This pinion sits on the shafts of two kinds of small motor in a robot vacuum, and I want one part for both.

Both shafts are 2.00 mm, knurled to 2.02 mm from 2.5 mm above the motor's face to their ends at 9 mm. On the first motor it drives an acetal gear with 28 teeth at a centre distance of 10.0 mm, with its face from 3.0 to 6.5 mm above the motor. On the second it drives one with 64 teeth at 19.0 mm, from 4.2 to 6.7 mm. Both gears are module 0.5, 20°, with a profile shift of −0.3. The ratios are 2.33 and 5.33.

Stall torque is 18 mN m at most, speed about 5,000 rpm, in grease. It must hold on the shaft by itself. We need 200,000 a year.

Both ratios and both centre distances lead to 12 teeth: (12 + 28) × 0.25 = 10 and (12 + 64) × 0.25 = 19. With 20° teeth, 12 would be undercut unless the profile is shifted by (17 − 12) / 17 = 0.29. A shift of +0.3 cures that, and matches the −0.3 of the gears, so the centre distances stay standard.

The pinion is 5 mm long. That covers the wider face of 3.5 mm with room to set it on either shaft. Between the bore and the tooth roots 1.5 mm of metal is left, and at stall the teeth carry only 18 / 3 = 6 N.

Free-cutting brass C360 is turned and reamed from bar, then hobbed. The 2.00 mm bore grips the knurl's crests with 0.02 mm of interference, and metal keeps that grip when the motor warms up. A 0.3 mm lead-in at one end starts it straight on the shaft.

CAD program (FreeCAD, mm):

```python
"""Motor pinion. z = 0 is its end with the lead-in, which points to the motor and sits 2.5 above the face of the first motor, 3.2 above that of the second."""

import math
import FreeCAD as App
import Part
from FreeCAD import Vector

WHEEL_TRAIN = [(0.5, 12, 28), (0.6, 12, 30), (0.6, 12, 40), (0.8, 12, 36)]
SHIFT, BACKLASH = 0.3, 0.14  # in modules
PINION_L = 5
WHEEL_MOTOR = (24.4, 30.8, 6.4, 2, 9, 17, 3, 1.5, 2.5)


def tan(degrees):
    return math.tan(math.radians(degrees))


def polar(r, degrees):
    return Vector(r * math.cos(math.radians(degrees)), r * math.sin(math.radians(degrees)), 0)


def teeth(module, count, shift, phase=0.0):
    """Involute teeth, 20 degrees; the first is centred on x, turned by phase of a pitch."""
    pitch_r = module * count / 2
    base, tip, root = pitch_r * math.cos(math.radians(20)), pitch_r + module * (1 + shift), pitch_r - module * (1.25 - shift)

    def half(r):
        pressure = math.acos(base / max(r, base))
        return math.degrees((math.pi / 2 + 2 * shift * tan(20) - BACKLASH / 2) / count + tan(20) - math.radians(20) - math.tan(pressure) + pressure)

    start = max(base, root)
    radii, edges = (start, (start + tip) / 2, tip), []
    for k in range(count):
        a, b = (k + phase) * 360 / count, (k + 1 + phase) * 360 / count
        up, down = [polar(r, a - half(r)) for r in radii], [polar(r, a + half(r)) for r in radii[::-1]]
        floor = [polar(root, a + half(root)), polar(root, b - half(root))]
        gap = [down[-1], *floor, polar(start, b - half(start))] if root < base else floor
        edges += [Part.Arc(*up).toShape(), Part.makeLine(up[-1], down[0]), Part.Arc(*down).toShape(),
                  *(Part.makeLine(p, q) for p, q in zip(gap, gap[1:]))]
    return Part.Face(Part.Wire(edges))


def motor_pinion(stage, shaft, lead):
    body = teeth(stage[0], stage[1], SHIFT).extrude(Vector(0, 0, PINION_L))
    body = body.cut(Part.makeCylinder(shaft / 2, PINION_L))
    # lead-in at the mouth of the bore, the only edge centred on the origin
    mouth = [e for e in body.Edges if e.CenterOfMass.Length < 0.01]
    return body.makeChamfer(lead, mouth)


pinion = motor_pinion(WHEEL_TRAIN[0], WHEEL_MOTOR[3], 0.3)

result = pinion
Part.show(result)
```
